Five times a year we hang a single-board computer under a robot's spine, parts facing the spine, and need the piece that carries it. The datum is the centre of its seat, the end of a 10 x 24 mm riser that stands 8 mm off the spine's ribs, with z away from the spine; two M3 cap screws, heads on the computer's side, pass at y = ±7.5 mm. The computer's four holes lie at x = -39 and 19 mm, y = ±24.5 mm. Its network and USB sockets begin at x = 23.5 mm and stand up to 16 mm off the board. A header plug, 51.6 x 6.4 mm, is centred at x = -10, y = -24.5 mm and reaches 11.5 mm from the board. It must not shake off, nor go on turned round: a 6 x 1 mm key marks the middle of its outer side. A guard under the computer passes on up to 20 N from a step's edge across the body, as far as x = ±45 mm. The board should hang as close as the sockets allow: the ribs beside the riser come down toward them when the spine arches.

The sockets set the height. The carrier stops at x = 22.5 mm, so they stand beside it, and 4.4 mm of plate plus 12 mm posts hold the board 16.4 mm from the seat, just over the tallest socket.

The same posts leave 0.5 mm between the header plug and the rail above it, so the plug can't work off. It lies between two posts with 0.45 mm at each end. A small fence along its inner side stops the key if the plug is turned round.

The plate is two 9 mm rails joined by a cross-piece at the bolts and by narrow ends. With 20 N at x = 45 mm, the moment at the cross-piece's edge is 20 x 35 = 700 N mm. Two rails of 9 x 4.4²/6 = 29 mm³ each see 12 MPa at most, which printed ABS bears.

It prints with its posts up, without supports. The posts have 1.7 mm pilots for tapping screws, which are drilled to size after printing, since the smallest hole that prints is 2 mm, and the bolt heads are sunk 1.4 mm.

The model, in CadQuery:

```python
"""Computer carrier. Fitted with its posts down. The header's plug lies between two of them, and a fence stops its key if it is turned round."""

import cadquery as cq

MOUNT_Y = 7.5
M3_CLEAR = 3.4
M3_HEAD_CLEAR = 6.2
FIT = 0.3  # play on printed faces
RISER_L = 10
POST_D = 5.5
POST_PILOT = 1.7
COMPUTER_HOLES = [(x, y) for x in (-39, 19) for y in (-24.5, 24.5)]  # 58 x 49, the single-board computer's standard
HEADER_AT = (-10, 24.5)  # in the computer's frame, whose y runs against the carrier's
HEADER_PLUG_SIZE, PLUG_KEY = (51.6, 6.4, 9), (6, 1)  # its wires leave by the side; the carrier's rail, 0.5 above it, keeps it on
CARRIER_T, CARRIER_RAIL, CARRIER_POST, CARRIER_SINK, FENCE_T = 4.4, 9, 12, 1.4, 2  # the USB sockets end 8.4 under the ribs, and 1.5 with the spine arched


def rounded_plate(x, width, height, radius):
    """A plate of the carrier's thickness with round corners, centred on x."""
    return (
        cq.Workplane("XY", origin=(x, 0, 0))
        .rect(width, height)
        .extrude(CARRIER_T)
        .edges("|Z")
        .fillet(radius)
    )


(x0, y0), (x1, y1) = COMPUTER_HOLES[0], COMPUTER_HOLES[-1]
fence = HEADER_PLUG_SIZE[1] / 2 + FIT - HEADER_AT[1]

carrier = rounded_plate((x0 + x1) / 2, x1 - x0 + 7, y1 - y0 + CARRIER_RAIL, 3.5)
for a, b in ((x0 + 3, -RISER_L), (RISER_L, x1 - 2)):
    carrier = carrier.cut(rounded_plate((a + b) / 2, b - a, y1 - y0 - CARRIER_RAIL, 3))

# Two holes on the lines of the M3 cap screws.
carrier = (
    carrier.faces(">Z")
    .workplane(origin=(0, 0, CARRIER_T))
    .pushPoints([(0, MOUNT_Y), (0, -MOUNT_Y)])
    .cboreHole(M3_CLEAR, M3_HEAD_CLEAR, CARRIER_SINK)
)

posts = cq.Workplane("XY").pushPoints(COMPUTER_HOLES).circle(POST_D / 2).extrude(CARRIER_T + CARRIER_POST)
pilots = cq.Workplane("XY").pushPoints(COMPUTER_HOLES).circle(POST_PILOT / 2).extrude(CARRIER_T + CARRIER_POST)
carrier = carrier.union(posts).cut(pilots)

carrier = carrier.union(
    cq.Workplane("XY", origin=(HEADER_AT[0], fence, 0)).box(
        PLUG_KEY[0], FENCE_T, CARRIER_T + CARRIER_POST / 2, centered=False
    )
)

result = carrier
```
